The rear cover of a robot's tower must be fixed without screws in its visible face. The fitter can reach only the sides, ahead of the seam where the cover ends. This part is mounted on the cover beforehand and brings its fixing point forward to where a screwdriver reaches.

Datum: the axis and end face of a moulded boss inside the cover; the boss points forward and takes a 3.5 mm thread-forming screw.
- On the frame, an upright plate has its inner face 14 mm outboard of the boss's axis.
- An M4 screw comes inward through that plate, 146 mm ahead of the boss's end and level with its axis.
- Four points share a cover of about 2 kg.
- Two points are on the left and two on the right; one part should serve all.
- Dry, indoors. 6,000 a year.

Two fixing points at right angles, 146 mm apart, make an L-shaped strap. Mild steel 3 mm thick, cut by laser and bent once, does it without tools, and zinc plating is enough indoors.

- The short leg lies on the boss and has a 4.5 mm hole, which leaves 1 mm of play round the 3.5 mm screw to set the strap true on the bench. On the robot this screw is out of reach, so its play can't align the cover there.
- The long leg's outer face is 14 mm outboard, flat against the frame's plate. It runs 8 mm past the screw.
- The M4 thread is cut in the strap itself, with four turns in 3 mm, so the fitter needs no nut behind the cover.
- Width 16 mm: a quarter of the cover's weight, 5 N at 146 mm, bends the strap on edge with 730 / (3 × 16² / 6) = 6 MPa.

Both holes lie on the middle line, so turning the strap over makes a left one into a right one.

The part in build123d (millimetres):

```python
"""Shell strap. Is screwed into the rear shell on the bench, and reaches forward past the side seam."""

import math
from build123d import *

CLEAR = {3: 3.4, 4: 4.5, 5: 5.5, 6: 6.6}
DECK_T = 3
TOWER_Z = 294
DOOR_DECK_Z = 500
TOWER_TOP = TOWER_Z + DECK_T
BRACKET_RISE = 16
BRACKET_W = 16
REAR_BOSSES = [(side * x, y, z) for x, y, z in ((172, -122, TOWER_TOP + BRACKET_RISE), (152, -122, DOOR_DECK_Z - BRACKET_RISE)) for side in (-1, 1)]
SHELL_STRAP_X, SHELL_STRAP_Y = 14, 24  # outboard of its boss; where it is screwed, ahead of the side seam


def tan(angle):
    return math.tan(math.radians(angle))


def pin(at, way, d, length, taper=0):
    """A round boss or core pin from a point along a direction; it widens by taper degrees."""
    plane = Plane(at, z_dir=way)
    return Solid.make_cone(d / 2, d / 2 + length * tan(taper), length, plane) if taper else Solid.make_cylinder(d / 2, length, plane)


AHEAD = (0, 1, 0)
LEFT = (-1, 0, 0)


def folded(points, t):
    """The section of bent sheet: one skin runs through the points, the metal lies to their left, and the inner radius is t."""
    skin = [Vector(p) for p in points]
    ways = [(b - a).normalized() for a, b in zip(skin, skin[1:])]
    lefts = [Vector(-w.Y, w.X) for w in ways]
    other = [p + (m + n) * (t / (1 + m.dot(n))) for p, m, n in zip(skin, [lefts[0], *lefts], [*lefts, lefts[-1]])]
    with BuildSketch() as sketch:
        Polygon(*skin, *other[::-1], align=None)
        for k in range(1, len(skin) - 1):
            radii = (2 * t, t) if ways[k - 1].cross(ways[k]).Z > 0 else (t, 2 * t)
            for corner, radius in zip((skin[k], other[k]), radii):
                fillet(sketch.vertices().sort_by_distance(corner)[0], radius)
    return sketch.sketch


reach = SHELL_STRAP_Y - REAR_BOSSES[0][1]
with BuildPart() as part:
    extrude(folded([(-7, 0), (SHELL_STRAP_X, 0), (SHELL_STRAP_X, reach + 8)], DECK_T), BRACKET_W / 2, both=True)
    add([pin((0, 0, 0), AHEAD, CLEAR[4], DECK_T), pin((SHELL_STRAP_X, reach, 0), LEFT, 4, DECK_T)], mode=Mode.SUBTRACT)

result = part.part
```
